A pinion shaft sits in the hollow output of a worm reducer and has to be kept from creeping out. At the far end we need a disc that lets one M12 screw in the shaft's end pull against the output sleeve.

The sleeve is 60 mm outside and 40 mm inside, with a keyway in its bore. The shaft ends 1 mm short of the sleeve's face. Under the screw head goes a pair of locking washers, 19.5 mm across.

The teeth are straight and give no steady end thrust, so the screw is set to 5 kN. The disc turns with the shaft in a dusty hall and must come off for service. Quantity: 24 a year.

Only the sleeve may carry the disc; the 1 mm gap behind it lets the screw draw the shaft tight. I make it 60 mm across, flush with the sleeve, so it bears on a ring about 10 mm wide and nothing sticks out as it turns.

The hole is 13.5 mm, clearance for M12. Thickness follows from bending over the 40 mm bore. Cut across a diameter, half the load acts on an arm of about 11 mm: 2500 x 11 / ((60 − 13.5) x 6² / 6) = 99 MPa. At 6 mm, S235 is strong enough.

It is turned from bar, which gives faces square to the hole. The outer edges have 0.5 mm chamfers, and zinc plating keeps rust away.

The model, in build123d:

```python
"""End washer."""

from build123d import *

X, Y, Z = Vector(1, 0, 0), Vector(0, 1, 0), Vector(0, 0, 1)
CUT = Mode.SUBTRACT
CLEAR = {4: 4.5, 5: 5.5, 6: 6.6, 8: 9, 10: 11, 12: 13.5, 16: 17.5, 20: 22}
END_WASHER_D = 60
END_WASHER_T = 6


def at(origin, up=Z, x=None):
    """A place whose own z points along up."""
    return Location(Plane(origin=origin, x_dir=x or (Y if abs(up.X) > 0.9 else X), z_dir=up))


def boss(d, starts, way, length, mode=Mode.ADD):
    with Locations(*[at(start, way) for start in starts]):
        Cylinder(d / 2, length, align=(Align.CENTER, Align.CENTER, Align.MIN), mode=mode)


def round_z(d, z0, z1, mode=Mode.ADD):
    boss(d, [(0, 0, z0)], Z, z1 - z0, mode)


d = END_WASHER_D
bore = CLEAR[12]
length = END_WASHER_T

with BuildPart() as p:
    round_z(d, 0, length)
    chamfer(p.edges().filter_by(GeomType.CIRCLE), 0.5)
    round_z(bore, 0, length, CUT)

result = p.part
```
